- The right arm of a small speaker figure. The owner turns it by hand at the shoulder, and it must stay in any pose.
- Datum: the point where the shoulder axis meets the torso's outer face. The axis is square to that face, which leans inward 6° toward the top.
- Torso wall: 1.3 mm thick, with a round seat 6.6 mm across. The wall is split through the axis, front from rear, so the arm can be laid in before it closes.
- A 5 x 1 mm O-ring lies in the seat and brakes the arm.
- Room inside the torso: 3.8 mm deep from the outer face, 10 mm across.
- Head: its level underside is 7 mm above the datum and overhangs the arm. The arm swings about 95° each way until it touches.
- Outward room: 20 mm. The table is 42.5 mm below.
- Load: 10 N outward on the hand, 23.5 mm below the axis.
- Dry rooms; 100,000 a year.

The arm has to be a bearing, a lever and a visible limb in one piece, so I mould it in ABS, in a plain two-plate mould that opens fore and aft.

The O-ring sets the peg at 5 mm. The seat leaves 0.8 mm round it, which squeezes the 1 mm cord by a fifth. Behind the wall a flange 8.6 mm across overlaps the seat by 1 mm all round and keeps the arm in. It is 2.2 mm thick and ends 3.6 mm from the outer face, inside the room given.

The push makes 10 x 23.5 = 235 N mm, or 19 MPa in the peg. The corner between peg and flange is rounded to 0.35 mm, because that is where a crack would start.

The side toward the torso is flat and stands 0.1 mm off it. A long recess from behind cores out the upper arm and leaves a front skin of about 2 mm, so the visible side doesn't sink. The ball hand has an open slot that widens toward both faces.

The part in build123d (millimetres):

```python
"""Right arm, hanging down. The origin lies on the table, midway between the shoulders; the figure's face looks to -y, and +x is its left.

The datum, where the shoulder's axis meets the torso's outer face, is at x = -16.6, y = 0, z = 42.5.
"""

import math
from functools import cache
from build123d import *

def sin(degrees):
    return math.sin(math.radians(degrees))


def cos(degrees):
    return math.cos(math.radians(degrees))


def tan(degrees):
    return math.tan(math.radians(degrees))


DRAFT = 1
HEM_Z, HEM_HALF, FLARE = 23.9, 18.6, 6
TORSO_WALL = 1.3
ARM_ROWS = [(17.8, 26.6, 27.8, 0.6), (18.1, 25.2, 29.2, 1.9), (18.9, 23.6, 30.8, 3.5), (20.3, 22.1, 32.3, 4.9), (22, 21.1, 33.2, 5.8),
            (24, 20.7, 33.5, 6.1), (26, 21, 32.9, 5.7), (28.5, 21.2, 31.5, 4.8), (31, 19.9, 30.2, 4.3), (34, 18.1, 28.5, 4.2),
            (39.3, 14, 25, 4.2), (44.6, 8.5, 20.1, 4.2), (47.4, 4.8, 16.7, 4.2), (49, 2.5, 14.5, 4.2)]
GRIP = [(22.6, 16), (23.8, 19), (25.8, 20.6), (27.8, 22.3), (28.8, 24.4), (28.3, 26), (26.6, 26.5), (25.1, 25.5), (24.2, 23.4), (23.1, 21.5), (21.4, 20.3), (18.8, 19.6)]
GRIP_FLARE, GRIP_R, RECESS_R = 0.3, 0.7, 0.4
ARM_RECESS, ARM_RECESS_FLOOR = [(18.5, 37.8, 3), (21.6, 33.6, 10), (24.7, 28, 1.3), (27.6, 29.6, 1.3), (23.9, 35.8, 15), (18.6, 42.4, 0.7)], -2  # x, z, radius
SHOULDER_Z = 42.5
ARM_GAP = 0.1
SHOULDER_X = HEM_HALF - (SHOULDER_Z - HEM_Z) * tan(FLARE)
PEG_D, PEG_FLANGE_D, PEG_FLANGE_T, PEG_FLANGE_RIM, PEG_ROOT_R = 5, 8.6, 2.2, 1.3, 0.35


def across(y):
    """The sketch plane at y, with x and z as its axes; a positive extrusion runs forward."""
    return Plane.XZ.offset(-y)


def even(rows, count):
    """Rows at even steps, on smooth curves that pass through the given ones and never overshoot them."""
    steps = [math.dist(a[:4], b[:4]) for a, b in zip(rows, rows[1:])]
    rates = [[(v - u) / h for u, v in zip(a, b)] for a, b, h in zip(rows, rows[1:], steps)]
    slopes = [rates[0], *([2 * p * q / (p + q) if p * q > 0 else 0 for p, q in zip(a, b)] for a, b in zip(rates, rates[1:])), rates[-1]]
    out = []
    for i in range(count):
        s, k = i * sum(steps) / (count - 1), 0
        while k < len(steps) - 1 and s > steps[k]:
            s, k = s - steps[k], k + 1
        t, h = s / steps[k], steps[k]
        out.append([(1 + 2 * t) * (1 - t) ** 2 * a + t * (1 - t) ** 2 * h * p + t * t * (3 - 2 * t) * b + t * t * (t - 1) * h * q
                    for a, b, p, q in zip(rows[k], rows[k + 1], slopes[k], slopes[k + 1])])
    return out


def shoulder(side):
    """The plane of the torso's side at a shoulder; its normal is the arm's axis."""
    return Plane((side * SHOULDER_X, 0, SHOULDER_Z), x_dir=(0, 1, 0), z_dir=(side * cos(FLARE), 0, sin(FLARE)))


def grip_outline(y):
    """The opening of the hand at y; it widens to both faces."""
    line = Edge.make_spline([Vector(x, y, z) for x, z in GRIP])
    wider = GRIP_FLARE * (y / 6) ** 2
    points = [line.position_at(k / 20) + line.tangent_at(k / 20).cross(Vector(0, -wider, 0)) for k in range(21)]
    return Wire([Edge.make_spline(points, parameters=list(range(21))), Edge.make_line(points[-1], points[0])])


def arm_recess(more=0):
    """The long recess that cores a left arm out from behind, or a body that much larger."""
    with BuildPart() as recess:
        with BuildSketch(across(ARM_RECESS_FLOOR - more)) as outline:
            Polygon(*[(x, z) for x, z, radius in ARM_RECESS], align=None)
            for x, z, radius in ARM_RECESS:
                fillet(outline.vertices().sort_by_distance((x, z, 0))[0], radius)
            if more:
                offset(amount=more)
        extrude(amount=-9, taper=-DRAFT)
    return recess.part


@cache
def make_left_arm():
    sections = [Wire([Edge.make_ellipse((outer - inner) / 2 + 0.01, half, Plane(((inner + outer) / 2, 0, z), x_dir=(-1, 0, 0), z_dir=(0, 0, 1)))])
                for z, inner, outer, half in even(ARM_ROWS, 30)]
    with BuildPart() as arm:
        add(Solid.make_loft(sections))
        add(Solid.make_loft([grip_outline(y) for y in (-7, 0, 7)]), mode=Mode.SUBTRACT)
        fillet([e for e in arm.edges() if 18.5 < e.bounding_box().max.Z < 28 and e.length > 8 and e.bounding_box().size.X > 3], GRIP_R)

        # the flat that lies against the torso, drafted from the parting line
        with BuildSketch(Plane(shoulder(1).origin, x_dir=shoulder(1).z_dir, z_dir=(-sin(FLARE), 0, cos(FLARE)))):
            Polygon((ARM_GAP, 0), (ARM_GAP + 8 * tan(DRAFT), 8), (-16, 8), (-16, -8), (ARM_GAP + 8 * tan(DRAFT), -8), align=None)
        extrude(amount=12, both=True, mode=Mode.SUBTRACT)

        add(arm_recess(), mode=Mode.SUBTRACT)
        fillet([e for e in arm.edges(Select.LAST) if e.bounding_box().min.Y > 3], RECESS_R)

        # the peg and its flange, with a rounded root
        peg, flange, inside = PEG_D / 2, PEG_FLANGE_D / 2, -TORSO_WALL - ARM_GAP
        with BuildSketch(Plane(shoulder(1).origin, x_dir=shoulder(1).z_dir, z_dir=shoulder(1).y_dir)) as profile:
            Polygon((1, 0), (1, peg), (inside, peg), (inside, flange), (inside - PEG_FLANGE_RIM, flange),
                    (inside - PEG_FLANGE_T, peg + PEG_ROOT_R), (inside - PEG_FLANGE_T, 0), align=None)
            fillet(profile.vertices().sort_by_distance((inside, peg, 0))[0], PEG_ROOT_R)
        revolve(axis=Axis(shoulder(1).origin, shoulder(1).z_dir))
    return arm.part


@cache
def make_right_arm():
    with BuildPart() as arm:
        add(make_left_arm())
        mirror(about=Plane.YZ, mode=Mode.REPLACE)
    return arm.part


result = make_right_arm()
```
